Two rams lift the inner section of a fork mast by its top plate. That plate is the job; one per truck, 120 a year.

Datum: the truck's centreline (x), and the rear face of the mast rails (y, forward positive).

- The rams push up from below at x = ±340, y = -85, each with up to 28.6 kN at relief pressure. Each has a 45 mm end with an M16 thread.
- The inner rails stand below at x = 215 to 270, y = 0 to 130, and hang from this plate.
- Two chain sheaves hang at x = ±130, y = 0, each pulling down with 17 kN.
- A stiffening rib below runs across to x = ±305, at y = -114 to -99.
- The fixed outer rails fill x = 275 to 330, y = 0 to 130. The plate sinks past their tops without touching.
- An encoder wire's M6 eye fits underneath at x = 0, y = -85.

The rams stand outside and behind the rails they lift, so the plate has to carry their thrust inward round the fixed rails. I cut it by laser from 25 mm S355.

It is T-shaped in plan. The rear part is 760 mm wide and reaches over the rams. The front part is 540 mm wide and lies over the inner rails. Its edges pass 5 mm beside the fixed rails and 8 mm behind them.

Outboard of the rib the plate works alone. There 28.6 kN on a 35 mm arm bends a section 112 wide: 1,001,000 / (112 x 25² / 6) = 86 MPa. Further in, the rib shares the load.

Each ram is held by an M16 bolt from above through a 17.5 mm hole, so it can be undone with the mast down. The encoder's eye gets a blind M6 thread from below. The outer corners are rounded to 30.

The model, in FreeCAD:

```python
"""Mast head. The rear face of the mast rails, the brief's y = 0, lies at y = 800 here; the plate's underside is z = 0."""

import math

import FreeCAD as App
import Part
from FreeCAD import Vector

HEAVY = 25
RAIL_Y = 865
RAIL_D = 130
RAIL_FLANGE = 55
RAIL_GAP = 5
MAST_HALF = 330
RAIL_REAR, RAIL_FRONT = RAIL_Y - RAIL_D / 2, RAIL_Y + RAIL_D / 2
INNER_HALF = MAST_HALF - RAIL_FLANGE - RAIL_GAP
HEAD_REAR = 680
FOOT_HALF = 385
RAM_X = 340
RAM_Y = 715
PITCH = {3: 0.5, 4: 0.7, 5: 0.8, 6: 1, 8: 1.25, 10: 1.5, 12: 1.75, 16: 2}
CLEARANCE = {3: 3.4, 4: 4.5, 5: 5.5, 6: 6.6, 8: 9, 10: 11, 12: 13.5, 16: 17.5}
SIDES = (-1, 1)


def outline(*corners):
    """A closed outline. A corner's third number rounds it."""
    arcs = []
    for i, (x, y, size) in enumerate(corners):
        corner = Vector(x, y, 0)
        back = (Vector(*corners[i - 1][:2], 0) - corner).normalize()
        ahead = (Vector(*corners[(i + 1) % len(corners)][:2], 0) - corner).normalize()
        half_angle = back.getAngle(ahead) / 2
        reach = size / math.tan(half_angle)
        middle = corner + (back + ahead).normalize() * (size / math.sin(half_angle) - size)
        arcs.append(Part.Arc(corner + back * reach, middle, corner + ahead * reach))
    edges = []
    for i, arc in enumerate(arcs):
        edges.append(Part.LineSegment(arcs[i - 1].EndPoint, arc.StartPoint).toShape())
        edges.append(arc.toShape())
    return Part.Face(Part.Wire(edges))


def mirrored(*half):
    """An outline that is the same on both sides of x = 0."""
    return outline(*half, *[(-c[0], *c[1:]) for c in reversed(half)])


def both(points):
    return [(side * x, y) for side in SIDES for x, y in points]


def pockets(diameter, depth, places):
    """Holes of a set depth, up from the underside."""
    return [Part.makeCylinder(diameter / 2, depth, Vector(x, y, 0)) for x, y in places]


def clear(size, places):
    """Plain holes right through."""
    return [Part.makeCylinder(CLEARANCE[size] / 2, HEAVY + 2, Vector(x, y, -1)) for x, y in places]


def tapped(size, depth, places):
    """Blind threads; the core hole goes three pitches further."""
    core = round(size - PITCH[size] + 0.01, 1)
    return pockets(size, depth, places) + pockets(core, depth + 3 * PITCH[size], places)


ear, notch = FOOT_HALF - 5, RAIL_REAR - 8
head = mirrored(
    (ear, HEAD_REAR, 30),
    (ear, RAM_Y + 40, 30),
    (MAST_HALF, notch, 30),
    (INNER_HALF, notch, 5),
    (INNER_HALF, RAIL_FRONT, 2),
).extrude(Vector(0, 0, HEAVY))
for hole in clear(16, both([(RAM_X, RAM_Y)])):
    head = head.cut(hole)
for hole in tapped(6, 14, [(0, RAM_Y)]):  # for the encoder's wire
    head = head.cut(hole)

result = head
Part.show(result)
```
